- Ties down the wiring harness inside a vacuum pump, so that a pull on it doesn't reach the connector's crimped contacts.
- Datum: underside of a magnet yoke, on the pump's axis; depths downward; connector toward −y.
- Yoke: two seats at x = ±36 mm, each 8 mm wide and 1.5 mm deep, with an M3 thread. They run inward along x to 21.5 mm.
- Between them sits a position sensor: 24 mm across, 3 mm deep, with 10 mm wide arms at 22.5° to the x axis. Its screw heads reach 5.4 mm deep.
- Harness: 10 mm thick, runs along y, centre 13.5 mm deep. The connector's rear end is at y = −28.5 mm; the tie belongs about 20 mm before it.
- Floor of the space: 30 mm deep.
- Load: hand pulls during assembly and service.
- Vacuum, so nothing that gives off gas.
- 400 a year.

The tie point has to hang below a sensor that fills the middle, so the part is a hat-shaped strip that steps over it. It is laser-cut from 1 mm stainless 304, which gives off no vapour in vacuum, and folded four times with an inside radius of 1 mm.

The strip is 7.8 mm wide. Its feet lie in the 8 mm seats, which stop it from turning when the harness is pulled sideways. The legs stand 52 mm apart on their centrelines and pass between the sensor's arms.

The hat is 10 mm high. With the feet sunk 1.5 mm, its underside is 8.5 mm deep, just where the top of the harness runs. Above the crown, 4.5 mm stays free to the sensor.

A tongue 5 mm wide points from the crown toward the connector. The tie goes round it and the harness at about y = −8 mm, 20 mm before the connector. The tongue's end widens to 9 mm, so the tie can't slip off.

The model, in build123d:

```python
"""Lead bridge. A hat of strip under the axial sensor; the harness is tied along its tongue.

z points up, from the floor of the feet's seats: z = 0 lies 1.5 mm above the yoke's underside.
"""

from math import cos, radians, sin
from build123d import *

DOWN = (Align.CENTER, Align.CENTER, Align.MAX)
CLEAR = {3: 3.4, 4: 4.5, 5: 5.5, 6: 6.6, 8: 9, 16: 17}


def circle(pcd, n, start=0):
    return [(pcd / 2 * cos(a), pcd / 2 * sin(a)) for a in (radians(start + 360 * k / n) for k in range(n))]


def above(points, z):
    return [Pos(x, y, z) for x, y in points]


BRIDGE_BOLTS, BRIDGE_SPAN, BRIDGE_H, BRIDGE_W, BRIDGE_T = circle(72, 2), 52, 10, 7.8, 1  # the leads' tie point under the lower yoke
TONGUE, TONGUE_HEAD = (5, 14), (9, 3)  # wide and long; the head keeps the tie on


def hole(places, d, depth):
    with Locations(*places):
        Cylinder(d / 2, depth, align=DOWN, mode=Mode.SUBTRACT)


def tongue():
    with BuildSketch() as tab:
        Rectangle(*TONGUE, align=(Align.CENTER, Align.MAX))
        with Locations((0, -TONGUE[1])):
            SlotOverall(*TONGUE_HEAD)
    return tab.sketch


half = [(BRIDGE_BOLTS[0][0] + BRIDGE_W / 2, -BRIDGE_T / 2), (BRIDGE_SPAN / 2, -BRIDGE_T / 2), (BRIDGE_SPAN / 2, BRIDGE_T / 2 - BRIDGE_H)]
with BuildPart() as part:
    with BuildLine(Plane.XZ) as path:
        FilletPolyline(*half, *[(-x, z) for x, z in half[::-1]], radius=1.5 * BRIDGE_T)
    with BuildSketch(Plane.YZ.offset(half[0][0])):
        Rectangle(BRIDGE_W, BRIDGE_T, align=(Align.CENTER, Align.MAX))
    sweep(path=path.line)
    with BuildSketch():
        SlotCenterPoint((0, 0), BRIDGE_BOLTS[0], BRIDGE_W)
    extrude(amount=-BRIDGE_H, mode=Mode.INTERSECT)
    extrude(Pos(0, 0, -BRIDGE_H) * tongue(), BRIDGE_T)
    hole(above(BRIDGE_BOLTS, 0), CLEAR[3], BRIDGE_T)

result = part.part
```
